The rear of a robot joint is closed by a thin flat disc, 71.5 mm across and 1.5 mm thick, and this part holds the disc and seals it to the housing. Measure from the housing's rear face, which is 90 mm across with a 76.6 mm mouth. A step round the mouth, 1.35 mm wide and 0.75 mm deep, holds an O-ring of 1 mm cord and is open toward the middle. Four M2.5 threads lie evenly on an 83.4 mm circle. Plugs on a 64 mm circuit board inside stand 0.1 mm above the face. Technicians open the joint often, people brush against it, and dust and splashes must stay out. There are 4,500 to make each year.

The O-ring's step has no inner wall, so this part has to supply it. A lip 76.4 mm across reaches 4.5 mm into the mouth. It centres the ring with 0.1 mm of play all round and keeps the O-ring from slipping inward.

Everything is round, so I turn it from 6061 tube, drill it and paint it. The disc lies in a 72 mm seat, 1.5 mm deep, and is bonded to a ledge 3 mm wide. The ledge's underside is 1.5 mm above the housing, clear of the plugs.

The outside slopes from a 1.5 mm rim up to 4.5 mm, so a hand or sleeve meets no square edge. Flat counterbores 5 mm wide give the four screw heads a seat in that slope, with 1.5 mm of metal under them.

The part in FreeCAD (millimetres):

```python
"""Large cap ring."""

import FreeCAD as App
import Part
from FreeCAD import Vector
from math import cos, radians, sin

LEAD = 0.5  # lead-in chamfer
CLEAR = {2.5: 2.9, 3: 3.4, 4: 4.5, 5: 5.5, 6: 6.6}
COUNTERBORE = {2.5: 5, 3: 6, 4: 8}
r = 45
LIP = 6.7
CAP_RIM, CAP_HEIGHT, CAP_BEVEL, CAP_T, CAP_SCREW_IN, CAP_ANGLES = 1.5, 4.5, 9, 1.5, 3.3, (45, 135, 225, 315)
CAP_LEDGE = 3
CAP_LIP = 4.5
BUTTON_SCREW = (2.5, 6)
mouth_r = r - LIP


def circle_of(r, angles, z=0):
    """Places on a bolt circle."""
    return [Vector(r * cos(radians(a)), r * sin(radians(a)), z) for a in angles]


def half_section(corners):
    """The face that is revolved about z."""
    points = [Vector(x, 0, z) for x, z in corners]
    return Part.Face(Part.makePolygon(points + points[:1]))


def holes(places, d, depth):
    """Plain holes, down from each place."""
    return [Part.makeCylinder(d / 2, depth, place, Vector(0, 0, -1)) for place in places]


inside, lip = r - CAP_BEVEL, mouth_r - 0.1
cap_ring_section = [
    (inside, -CAP_LIP), (lip - LEAD, -CAP_LIP), (lip, -CAP_LIP + LEAD), (lip, 0), (r, 0), (r, CAP_RIM),
    (inside + LEAD, CAP_HEIGHT), (inside, CAP_HEIGHT),
    (inside, CAP_HEIGHT - CAP_T), (inside - CAP_LEDGE, CAP_HEIGHT - CAP_T), (inside - CAP_LEDGE, CAP_RIM), (inside, CAP_RIM)]

ring = half_section(cap_ring_section).revolve(Vector(0, 0, 0), Vector(0, 0, 1), 360)
screws = circle_of(r - CAP_SCREW_IN, CAP_ANGLES, CAP_HEIGHT)
for hole in holes(screws, CLEAR[BUTTON_SCREW[0]], CAP_HEIGHT):
    ring = ring.cut(hole)
for hole in holes(screws, COUNTERBORE[BUTTON_SCREW[0]], CAP_HEIGHT - CAP_RIM):
    ring = ring.cut(hole)

result = ring
Part.show(result)
```
